The electrics box of a tracked carrier hangs on a steel bulkhead that leans forward, 50 degrees from the horizontal. Design the box's front shell. Datum: the corner where floor meets slanting wall; s runs up the slant, y sideways from the middle.

Bulkhead: M8 nuts at s 64 and 114, y ±188. They carry about 25 kg of box, battery and electrics. Equipment plate inside: four M5 at s 73 and 179, y ±165; it sheds heat to the bulkhead.

The rear shell meets yours 54 mm behind the datum on the floor, and at the roof 24 ahead and 224 up. Side panels stand 578 apart. Ahead, gear cases of 63 mm radius lie about an axis 188 ahead and 119 up.

Nine cables leave forward above them, through M16 at y ±54 and M12 at 0, ±26, ±82 and ±108, in a tapped strip 44 wide. Rain, some condensation. 100 a year.

One blank of 2 mm DC01 with three folds makes floor, slant, nose and roof, so the only seams are those to the neighbours, and they can be welded tight.

The slant is 200 mm long and lies flat on the bulkhead, which carries the weight and takes the heat. Going on upward at 50 degrees, the wall would point the cables down at the gear cases. So the sheet folds back to a nose 78 mm long, about 7 mm clear of them, which faces forward and up. That face takes the nine cable holes, each 0.5 mm over its thread, with the tapped strip behind it.

The four bolt holes are 10.5 mm for M8, since box and frame are separate weldments. Four 5 mm holes take pressed-in M5 studs, so the equipment plate goes on from inside. Two 6 mm drains near the floor's ends let condensation out. Folds have a 10 mm inside radius.

CAD program (FreeCAD, mm):

```python
"""Housing front. Floor, slant, nose and roof from one blank, with two drains and the holes for bolts, glands and equipment plate.
x runs forward, y to the left and z up from the carrier's origin on the ground; the brief's datum corner is TOE, at x = -436, z = 223."""

from math import cos, radians, sin, tan
import FreeCAD as App
import Part
from FreeCAD import Vector

SIDES = (-1, 1)
M8_LOOSE = 10.5
SKIN_T = 2
SKIN_R = 10
SKIN_W = 578
HOUSING_REAR = -542
HOUSING_FLOOR = 223
HOUSING_TOP, FLOOR_L, SLANT_L, SLANT_ANGLE, NOSE_ANGLE = 447, 106, 200, 50, 115
FLOOR_SEAM_X, TOP_SEAM_X = -490, -412
DRAIN_X, DRAIN_Y, DRAIN_D = -465, 250, 6
HOUSING_BOLT_S = (64, 114)
HOUSING_BOLT_Y = 188
STUD_M5_HOLE = 5
GLAND_PLAY = 0.5
GLANDS = {"right phases": (-54, 16), "left phases": (54, 16), "right hall": (-26, 12), "left hall": (26, 12), "right brake": (-82, 12), "left brake": (82, 12),
          "resistor": (0, 12), "stop": (-108, 12), "antenna": (108, 12)}  # y and thread
MOUNT_S = 126
MOUNT_STUDS = [(s, y) for s in (-53, 53) for y in (-165, 165)]


def polar(r, angle, about):
    return about + Vector(r * cos(radians(angle)), 0, r * sin(radians(angle)))


def pos(x, y, z=0):
    return App.Placement(Vector(x, y, z), App.Rotation())


TOE = Vector(HOUSING_REAR + FLOOR_L, 0, HOUSING_FLOOR)
NOSE = polar(SLANT_L, SLANT_ANGLE, TOE)
NOSE_L = (HOUSING_TOP - NOSE.z) / sin(radians(NOSE_ANGLE))
BROW = polar(NOSE_L, NOSE_ANGLE, NOSE)
ON_SLANT = App.Placement(TOE, App.Rotation(Vector(0, 1, 0), -SLANT_ANGLE))
ON_NOSE = App.Placement(BROW, App.Rotation(Vector(0, 1, 0), 180 - NOSE_ANGLE)) * pos(NOSE_L / 2, 0)
GLAND_PLACES = [(ON_NOSE * pos(0, y), d) for y, d in GLANDS.values()]
STUD_PLACES = [ON_SLANT * pos(MOUNT_S + s, y) for s, y in MOUNT_STUDS]
HOUSING_BOLTS = [(s, side * HOUSING_BOLT_Y) for side in SIDES for s in HOUSING_BOLT_S]


def shifted(points, d):
    """The polyline that runs d to the left of the given one."""
    ways = [(b - a).normalize() for a, b in zip(points, points[1:])]
    lefts = [Vector(-w.z, 0, w.x) for w in (ways[0], *ways, ways[-1])]
    return [p + (a + b) * (d / (1 + a.dot(b))) for p, a, b in zip(points, lefts, lefts[1:])]


def rounded(points, r):
    """Edges of the polyline with its corners rounded to radius r."""
    edges = []
    start = points[0]
    for a, b, c in zip(points, points[1:], points[2:]):
        back, on = (a - b).normalize(), (c - b).normalize()
        half = back.getAngle(on) / 2
        p, q = b + back * (r / tan(half)), b + on * (r / tan(half))
        middle = b + (back + on).normalize() * (r / sin(half) - r)
        edges += [Part.LineSegment(start, p).toShape(), Part.Arc(p, middle, q).toShape()]
        start = q
    return edges + [Part.LineSegment(start, points[-1]).toShape()]


def folded(points, t, r):
    """Section of a folded sheet that lies to the left of the points, with inside radius r. All folds turn left."""
    other = shifted(points, t)
    return Part.Face(Part.Wire([*rounded(points, r + t), Part.LineSegment(points[-1], other[-1]).toShape(),
                                *rounded(other[::-1], r), Part.LineSegment(other[0], points[0]).toShape()]))


section = folded([Vector(FLOOR_SEAM_X, 0, HOUSING_FLOOR), TOE, NOSE, BROW, Vector(TOP_SEAM_X, 0, HOUSING_TOP)], SKIN_T, SKIN_R)
skin = section.translated(Vector(0, -SKIN_W / 2, 0)).extrude(Vector(0, SKIN_W, 0))
holes = [*[(place, d + GLAND_PLAY) for place, d in GLAND_PLACES], *[(ON_SLANT * pos(s, y), M8_LOOSE) for s, y in HOUSING_BOLTS],
         *[(place, STUD_M5_HOLE) for place in STUD_PLACES], *[(pos(DRAIN_X, side * DRAIN_Y, HOUSING_FLOOR), DRAIN_D) for side in SIDES]]
skin = skin.cut([Part.makeCylinder(d / 2, 4 * SKIN_T, Vector(0, 0, -2 * SKIN_T)).transformed(place.toMatrix()) for place, d in holes])

result = skin
Part.show(result)
```
